Two hollow columns carry the whole upper part of a spray gantry, and this part joins them to the base. The base below is a box 790 mm wide and 230 mm deep with 5 mm steel walls, its rear corners rounded to 11 mm outside. Its walls end 110 mm above the floor.

Each column is a 120 x 80 mm steel tube with 6 mm walls. Its centre is 335 mm from the middle and 40 mm behind the front face. It brings down about 600 N and a moment of 300 N m that tips it rearward. Up to 11 cables of 4 to 6 mm pass from the base into each column. We need 100 a year; stiffness matters more than strength, because any tilt here is magnified at the gun.

Each column stands in a front corner of the box, so its front and outer faces have a wall beneath them. Its inner rear corner has only this plate, and there the 300 N m presses down. The plate is therefore 10 mm S235. Bending stiffness goes with the cube of thickness, so that is 4.6 times as stiff as 6 mm. How much tilt remains should be measured on the first frame.

The outline is laser-cut to 790 x 230 mm with 11 mm rear corners, flush with the wall for welding. Under each column is a cable opening of 84 x 48 mm with 10 mm corners. It is smaller than the tube's 108 x 68 mm inside, which leaves a ledge of 12 mm at the sides and 10 mm at front and back. The tube's wall thus stands wholly on metal, and 11 cables still pass with room to spare. There are no bends or threads; the plate is coated with the welded base.

CAD program (build123d, mm):

```python
"""Base top."""

import math
from build123d import *

SIDES = (-1, 1)
UP = (0, 0, 1)
BASE_W, BASE_D, BASE_H = 790, 230, 120
BASE_TOP = 10
BASE_WALL = 5
BASE_BEND = 6
COLUMN_X = 335
COLUMN_D = 80
COLUMN_WAY = (84, 48)  # for the cables, in the base under each column


def outline(points):
    """A face through corners (x, y); a third number rounds that corner."""
    runs = []
    for before, corner, after in zip(points[-1:] + points[:-1], points, points[1:] + points[:1]):
        at = Vector(corner[:2])
        if len(corner) == 2:
            runs.append([at])
            continue
        a, b = (Vector(before[:2]) - at).normalized(), (Vector(after[:2]) - at).normalized()
        half = math.acos(a.dot(b)) / 2
        reach, inset = corner[2] / math.tan(half), corner[2] / math.sin(half) - corner[2]
        runs.append([at + a * reach, at + (a + b).normalized() * inset, at + b * reach])
    edges = []
    for run, following in zip(runs, runs[1:] + runs[:1]):
        edges += [Edge.make_three_point_arc(*run)] if len(run) == 3 else []
        edges += [Edge.make_line(run[-1], following[0])] if (run[-1] - following[0]).length > 1e-6 else []
    face = Face(Wire(edges))
    return face if face.normal_at().Z > 0 else -face


def both_sides(half):
    """The right half of an outline and its mirror image."""
    return half + [(-p[0], *p[1:]) for p in reversed(half) if p[0]]


def rounded(xs, ys, r):
    return outline([(xs[0], ys[0], r), (xs[1], ys[0], r), (xs[1], ys[1], r), (xs[0], ys[1], r)])


def rise(face, z0, z1, mode=Mode.ADD):
    """Extrudes a plan (x, y) along z."""
    extrude(face.moved(Location((0, 0, z0))), amount=z1 - z0, dir=UP, mode=mode)


BASE_CORNER = BASE_BEND + BASE_WALL
BASE_PLAN = both_sides([(BASE_W / 2, 0), (BASE_W / 2, BASE_D, BASE_CORNER)])


def opening(size, x, z, r=3):
    return rounded((x - size[0] / 2, x + size[0] / 2), (z - size[1] / 2, z + size[1] / 2), r)


with BuildPart() as part:
    rise(outline(BASE_PLAN), BASE_H - BASE_TOP, BASE_H)
    for s in SIDES:
        rise(opening(COLUMN_WAY, s * COLUMN_X, COLUMN_D / 2, 10), BASE_H - BASE_TOP, BASE_H, Mode.SUBTRACT)

result = part.part
```
